Needed: the work table of a small bench mill, two a year. It slides fore and aft under a fixed gantry, on which the cutter moves across and up and down.

Interfaces, from the centre of its underside, x across and y along the travel:

- Four bearing blocks at x ±80, y ±45. Each has two M5 screws, 36 mm apart in x.
- A drive-nut holder at the centre, with two M5 screws 42 mm apart in x.
- Blocks and holder each have a tongue midway between their screws, 15 mm long in x, 7.8 wide and 1.5 high, that enters the underside. The screws reach 11 mm into the table.
- The cutter's lowest point is 15 mm above the underside and should just touch the top face.
- The cutter covers 197 mm in x, from -93 to +104, and must have table beneath it everywhere. In y, at least 160 mm must be usable.
- The table passes between posts 270 mm apart.

It carries 2 kg of work and clamps plus 20 N of cutting force. Work must clamp down anywhere. At the ends of travel its front and rear edges stop the axis, with up to 155 N. Wood, plastic and copper dust.

Clamping anywhere, and screws from below at fixed places, both point to slots. A plain plate would need a field of tapped holes. I use a 180 x 15 mm slotted profile in 6063 and saw it to 210 mm, which covers the cutter's reach and leaves 30 mm to each post.

Four slots on top and three beneath run across the machine, all at 45 mm pitch. Each is 12 mm deep in 15 mm of metal, so an upper and a lower slot can't share a place. They are staggered by 22.5 mm, with 3 mm of floor behind each. The lower ones fall at y -45, 0 and +45, exactly where the blocks and nut holder bolt on.

The ribs between the slots run from one pair of blocks to the other, the way the load has to travel. Each long edge also has a small slot.

The part in CadQuery (millimetres):

```python
"""Table. The origin is its middle, 7.5 above the underside; x runs along the travel, y up and z across the machine."""

import cadquery as cq

SLOT_MOUTH = 8.2
SLOT_WIDTH = 16.5
SLOT_FLOOR = 9
TABLE_LENGTH, TABLE_DEPTH, TABLE_THICK, TABLE_PITCH, TABLE_LIP, TABLE_SLOT_DEPTH = 210, 180, 15, 45, 3.2, 12
EDGE_MOUTH, EDGE_WIDTH, EDGE_LIP, EDGE_DEPTH = 6, 10, 2.5, 9


def slot_outline(mouth, width, lip, depth, floor):
    """A T-slot that opens toward +y at the origin."""
    knee = depth - (width - floor) / 2
    half = [(mouth / 2, 0), (mouth / 2, -lip), (width / 2, -lip), (width / 2, -knee), (floor / 2, -depth)]
    return [(-x, y) for x, y in half] + half[::-1]


def slot_cutter(*sizes):
    """A T-slot as long as the table."""
    return cq.Workplane("XY").polyline(slot_outline(*sizes)).close().extrude(TABLE_LENGTH / 2, both=True)


table = cq.Workplane("XY").box(TABLE_DEPTH, TABLE_THICK, TABLE_LENGTH).edges("|Z").fillet(0.5)

# four slots on top, three beneath and one in each edge
slot = slot_cutter(SLOT_MOUTH, SLOT_WIDTH, TABLE_LIP, TABLE_SLOT_DEPTH, SLOT_FLOOR)
for count, side in ((4, 1), (3, -1)):
    turned = slot.rotate((0, 0, 0), (0, 0, 1), 90 - 90 * side)
    for i in range(count):
        x = (i - (count - 1) / 2) * TABLE_PITCH
        table = table.cut(turned.translate((x, side * TABLE_THICK / 2, 0)))

edge_slot = slot_cutter(EDGE_MOUTH, EDGE_WIDTH, EDGE_LIP, EDGE_DEPTH, EDGE_MOUTH)
for s in (1, -1):
    table = table.cut(edge_slot.rotate((0, 0, 0), (0, 0, 1), -90 * s).translate((s * TABLE_DEPTH / 2, 0, 0)))

result = table
```
